This is the fixed base of a push-action cleaner: a carriage slides 12 mm rearward over it, and the base drives what the carriage holds. Datum: nozzle axis at the nose, x right, y rearward, z up.

- Body: hollow x -18.7 to 7.7, z ±7.7 at the tail, 0.5° narrower per side forward. Floor windows 3.8 mm square at x -9.1 and -1.9, rear edges y 98.2. Close its open tail, 29 x 18 mm.
- Carriage: feet z -5.75, side walls x -17 and 6, y 21.5 to 78. Hold it down on ledges 0.8 mm wide at z 4.6.
- Pinion on the carriage: x -6.6, y 64.5, z -5.7 to -3.7, 20 teeth, module 0.7.
- Drum on the nozzle's axis, 9 mm across: its groove's working part starts at y 42.55, floor radius 3.1 mm, floor 3 mm wide along y, flanks 30°, lead 24 mm a turn.
- Return spring: 8 mm across, x -11.4, y 23.3 to 47.3, up to 8.6 N.
- Click arm: nib at x -8.8 to -7.6, y 39.6 to 43.3, z 3.5 to 4.9. Bend it 1.2 mm left, release at 11.4 mm.

End stops take 100 N. 200,000 a year.

So many jobs in one piece call for a moulding in which everything stands on one plate, 1.2 mm thick, and leaves the tool along z. Acetal slides dry and tolerates snapping.

Four hooks hold the carriage down. Each bends 0.7 mm over a length of 10.6 mm, about 1.1% strain at 1.2 mm thickness. Windows under their barbs let the mould reach them. Stops at y 21.5 and 90 set the 12 mm.

The rack's tooth tops are bevelled to find the pinion. The cam pin is a cone with a 2 mm tip, 1.25 mm deep in the drum. The spring's seat carries a tongue, and a window in the plate lets the spring go in last. The same rib holds the click's lozenge, with a sheer end, and the anvil behind it.

Two struts, freed by slits, snap into the body's windows. The 100 N loads them in compression and drives them further in, so a hard push cannot release them. Pads on them shut the windows against dust.

The part in FreeCAD (millimetres):

```python
"""Frame. Fixed in the body: it carries rack, cam pin, spring seat and hooks, and closes the tail."""

import FreeCAD as App
import Part
from FreeCAD import Vector
from math import cos, pi, radians, sin, tan

draft, core_draft = 0.6, 0.5
wall = 1.2
play = 0.1
clear = 0.3  # between pieces that only pass each other
stroke = 12
body_length, body_left, body_right, half_height = 105.5, -20, 9, 9
bevel = 1.8
tail_r = 12
tail_wall, seam_y = bevel, 97  # the frame closes the body's open tail, with its seam on the chamfer's edge
room_bevel = 0.9
flange_t = 1.4
left, right = -17, 6
floor_z, roof_z = -5.8, 5.7
front_y, back_y = 21.5, 78
flange_y = front_y + wall + play
shoulder_y = flange_y + flange_t + play
stop_h, stop_t = 1.8, 1.5
rail_y, rail_h = 38, 2
ledge_z = 4.6
ledge_w = 0.8
hook_ys, hook_w, hook_barb, hook_z, hook_top = (51, 74), 8, 4, ledge_z + 1.5 * play, 6.1  # the frame's hooks snap over the ledges
catch_xs, catch_root, catch_y, catch_tip, catch_w, catch_slit = (-9.1, -1.9), 86, 98, 99, 6, 1.2
catch_depth, catch_barb, catch_window = 0.8, 3.4, 3.8  # each window is too small for a fingertip
spring_x, spring_y = -11.4, front_y + 1.5 * wall
spring_d = 8
spring_fitted = 24
seat_y, seat_t, seat_right = spring_y + spring_fitted, 1.4, -6.4
tongue_w, tongue_h, tongue_length = 1.4, 6.4, 3
take_up_at = (-6.6, 64.5)
click_x = -7.6
click_z = 4.9
click_lift, click_land, click_ramp, click_flat = 1.2, 0.3, 2.3, 1.4
click_at, click_preload, click_overlap = 11.4, 0.2, 0.5  # the push at which the arm drops, and how it then lies on the anvil
lozenge_length = click_ramp + click_flat
nib_y = seat_y + lozenge_length - click_at
click_tip = nib_y + lozenge_length
anvil_y, anvil_length = click_tip + click_at - click_overlap, 1.5
anvil_lead, anvil_ramp = 0.6, 1  # a ramp leads the arm onto the anvil if the pen is pushed again before it is fully out
drum_length = 21.5
drum_y = shoulder_y + wall + clear
pin_y = drum_y + (drum_length + stroke) / 2
pin_tip_r, pin_tip_d, pin_flank = 3.25, 2, 20
drive_teeth = 20  # on the pinion
module, pressure_angle, backlash = 0.7, radians(20), 0.1
pitch_r = module * drive_teeth / 2


def polygon(points):
    """A flat face with the given corners."""
    return Part.Face(Part.makePolygon([*points, points[0]]))


def frustum(base, top):
    """A solid with flat sides between two outlines of as many corners."""
    sides = [(base[i - 1], base[i], top[i], top[i - 1]) for i in range(len(base))]
    return Part.makeSolid(Part.makeShell([polygon(points) for points in (base, top, *sides)]))


def block(x0, x1, y0, y1, z0, z1, taper=draft):
    """A drafted wall or rib, rooted at z0."""
    inset = abs(z1 - z0) * tan(radians(taper))
    base, top = [
        [Vector(x0 + d, y0 + d, z), Vector(x1 - d, y0 + d, z), Vector(x1 - d, y1 - d, z), Vector(x0 + d, y1 - d, z)]
        for d, z in ((0, z0), (inset, z1))
    ]
    return frustum(base, top)


def widened(d, length, angle=core_draft):
    return d + 2 * length * tan(radians(angle))


def around_tail(section):
    """A section of radii and heights, swept around the two corners of the tail."""
    x0, x1, y = body_left + tail_r, body_right - tail_r, body_length - tail_r
    face = polygon([Vector(x0, y + r, z) for r, z in section])
    middle = face.extrude(Vector(x1 - x0, 0, 0))
    left_corner = face.revolve(Vector(x0, y, 0), Vector(0, 0, 1), 90)
    right_corner = face.translated(Vector(x1 - x0, 0, 0)).revolve(Vector(x1, y, 0), Vector(0, 0, -1), 90)
    return middle.multiFuse([left_corner, right_corner]).removeSplitter()


def outer_form():
    """The outside of body and tail wall together, from the tail's corners on."""
    edge_r = tail_r - half_height * tan(radians(draft))
    side_r, side_z = edge_r + bevel * sin(radians(draft)), half_height - bevel * cos(radians(draft))
    return around_tail([
        (0, -half_height),
        (edge_r - bevel, -half_height),
        (side_r, -side_z),
        (tail_r, 0),
        (side_r, side_z),
        (edge_r - bevel, half_height),
        (0, half_height),
    ])


def room_half(y):
    return half_height - wall - (body_length - y) * tan(radians(core_draft))


def room(gap=0):
    """The hollow of the body behind its nose, as its long core leaves it."""
    end = body_length + tail_r
    x, side = (body_left + body_right) / 2, (body_right - body_left) / 2 - half_height
    front, half = room_half(0) - gap, room_half(end) - gap
    core = Part.makeWedge(
        x - side - front, 0, -front, -half, x - side - half,
        x + side + front, end, front, half, x + side + half,
    )
    return core.makeChamfer(room_bevel, [e for e in core.Edges if e.BoundBox.YLength > end / 2])


def sleeve():
    """What the body covers, widening up and down from floor_z; the frame's tail wall closes the rest."""
    slope, depth = tan(radians(draft)), 2 * half_height
    spread = depth * slope
    inner_r = tail_r - tail_wall
    rounded = around_tail([
        (0, floor_z - depth),
        (inner_r + spread, floor_z - depth),
        (inner_r, floor_z),
        (inner_r + spread, floor_z + depth),
        (0, floor_z + depth),
    ])
    outline = [
        (-half_height, -depth),
        (seam_y + (floor_z + depth) * slope, -depth),
        (seam_y, floor_z),
        (seam_y + (depth - floor_z) * slope, depth),
        (-half_height, depth),
    ]
    straight = polygon([Vector(-body_length / 2, y, z) for y, z in outline]).extrude(Vector(body_length, 0, 0))
    return rounded.fuse(straight)


def across(x0, x1):
    """A span of x on the right side of frame or carriage, and its twin on the left."""
    return [(x0, x1), (left + right - x1, left + right - x0)]


def hook_windows():
    """The openings under the hooks' barbs, through which the mould reaches them."""
    spread = (hook_z + half_height) * tan(radians(draft))
    return [
        block(x0 - spread, x1 + spread, y - hook_barb / 2 - spread, y + hook_barb / 2 + spread, -half_height, hook_z)
        for x0, x1 in across(right - 1, right + play)
        for y in hook_ys
    ]


def lozenge(y, z0, z1):
    """Either half of the click: a ramp and a sheer drop each way."""
    x, end = click_x - click_lift, y + lozenge_length
    outline = [(click_x, y), (click_x, y + click_flat), (x + click_land, end), (x, end), (x, y + click_ramp), (click_x - click_land, y)]
    return polygon([Vector(px, py, z0) for px, py in outline]).extrude(Vector(0, 0, z1 - z0))


under, in_rail, seat_top, rail_end = floor_z - wall, left + 1.5 * wall, tongue_h / 2, back_y + stroke - 2
frame = block(left - wall, right + wall, front_y - stop_t, seam_y, floor_z, under, 0)
frame = frame.fuse(block(left, right, front_y - stop_t, front_y, floor_z, floor_z + stop_h))  # front stop
for xs, y in zip(across(right - 2 * wall, right - wall), (rail_y, seat_y)):  # rails inside the carriage's walls
    frame = frame.fuse(block(*xs, y, rail_end, floor_z, floor_z + rail_h))
for xs in across(right - wall, right + wall):  # rear stops, which also centre the frame in the body
    for z in (half_height, -half_height):
        frame = frame.fuse(block(*xs, back_y + stroke, seam_y + 1, floor_z, z))
frame = frame.common(room(play / 2))

# Tail wall, and the plate up to it
plate = block(body_left, body_right, seam_y, body_length, floor_z, under, 0)
frame = frame.fuse(outer_form().cut(sleeve().cut(plate)))

# Hooks
tip, back = right - ledge_w + play, right + wall / 2
for y in hook_ys:
    for xs in across(right, right + wall):
        frame = frame.fuse(block(*xs, y - hook_w / 2, y + hook_w / 2, floor_z, hook_top))
    outline = [(tip, hook_z), (back, hook_z), (back, hook_top), (right + 2 * play, hook_top), (tip, hook_z + clear)]
    barb = polygon([Vector(x, y - hook_barb / 2, z) for x, z in outline]).extrude(Vector(0, hook_barb, 0))
    frame = frame.fuse(barb)
    frame = frame.fuse(barb.mirror(Vector((left + right) / 2, 0, 0), Vector(1, 0, 0)))
for window in hook_windows():
    frame = frame.cut(window)

# Rack; the tops of its teeth are bevelled to find the pinion
pitch, depth = pi * module, 2.25 * module
root_x = take_up_at[0] - pitch_r - 1.25 * module
root, tip = [(pitch - backlash) / 4 - h * module * tan(pressure_angle) for h in (-1.25, 1)]
teeth_y = [take_up_at[1] + (k + 0.5) * pitch for k in range(-2, round(stroke / pitch) + 2)]
frame = frame.fuse(block(in_rail, root_x, teeth_y[0] - pitch / 2, teeth_y[-1] + pitch / 2, floor_z, floor_z + rail_h, 0))
inset = clear * tan(radians(30))
top_root = root - inset * (1 / cos(pressure_angle) + tan(pressure_angle))
top_tip = tip - inset * (1 / cos(pressure_angle) - tan(pressure_angle))
outline = [(0, -root), (depth, -tip), (depth, tip), (0, root)]
top_outline = [(inset, -top_root), (depth - inset, -top_tip), (depth - inset, top_tip), (inset, top_root)]
base = [Vector(root_x + x, y, floor_z + rail_h - clear) for x, y in outline]
top = [Vector(root_x + x, y, floor_z + rail_h) for x, y in top_outline]
tooth = polygon(base).extrude(Vector(0, 0, clear - rail_h))
tooth = tooth.fuse(frustum(base, top))
for y in teeth_y:
    frame = frame.fuse(tooth.translated(Vector(0, y, 0)))

# Spring seat with the tongue that stands in the spring's end, and the window through which the spring goes in last
frame = frame.fuse(block(in_rail, seat_right, seat_y, seat_y + seat_t, floor_z, seat_top))
frame = frame.fuse(
    block(spring_x - tongue_w / 2, spring_x + tongue_w / 2, seat_y - tongue_length, seat_y + seat_t / 2, -tongue_h / 2, seat_top)
)
frame = frame.cut(block(spring_x - spring_d / 2 - play, spring_x + spring_d / 2 + play, spring_y, seat_y, floor_z, under, 0))

# The seat's rib carries the click's lozenge, and the anvil that the arm strikes
frame = frame.fuse(
    block(click_x - click_lift - 2 * play, seat_right, seat_y, anvil_y + anvil_length + 2 * play, floor_z, seat_top)
)
frame = frame.fuse(lozenge(seat_y, seat_top - wall, click_z - 2 * play))
face, heel, start, end = click_x - click_preload, seat_right - 2 * play, anvil_y - anvil_ramp, anvil_y + anvil_length
outline = [(face + anvil_lead, start), (heel, start), (heel, end), (face, end), (face, anvil_y)]
anvil = polygon([Vector(x, y, seat_top) for x, y in outline]).extrude(Vector(0, 0, roof_z - 2 * play - seat_top))
frame = frame.fuse(anvil)

pin_h = -floor_z - pin_tip_r
cam_pin = Part.makeCone(widened(pin_tip_d, pin_h, pin_flank) / 2, pin_tip_d / 2, pin_h, Vector(0, pin_y, floor_z))
frame = frame.fuse(cam_pin)

# Catches: struts that the hand's push drives further into their windows, each with a pad that shuts its window against dust
for x in catch_xs:
    reach = catch_w / 2 + catch_slit
    slit = block(x - reach, x + reach, catch_root, catch_tip + catch_slit, floor_z, under, 0)
    strut = block(x - catch_w / 2, x + catch_w / 2, catch_root, catch_tip, floor_z, under, 0)
    frame = frame.cut(slit.cut(strut))
pad_y, barb_z = catch_y - catch_window - 2 * play, -room_half(catch_y) - catch_depth
pad_z = play / 2 - room_half(pad_y)
pad = [(catch_root, under), (pad_y, pad_z), (catch_tip, pad_z), (catch_tip, under)]
barb = [(catch_y - catch_barb, pad_z), (catch_y - catch_depth, barb_z), (catch_y, barb_z), (catch_y, pad_z)]
for x in catch_xs:
    for outline, width in ((pad, catch_w), (barb, catch_barb)):
        frame = frame.fuse(polygon([Vector(x - width / 2, y, z) for y, z in outline]).extrude(Vector(width, 0, 0)))

result = frame.removeSplitter()
Part.show(result)
```
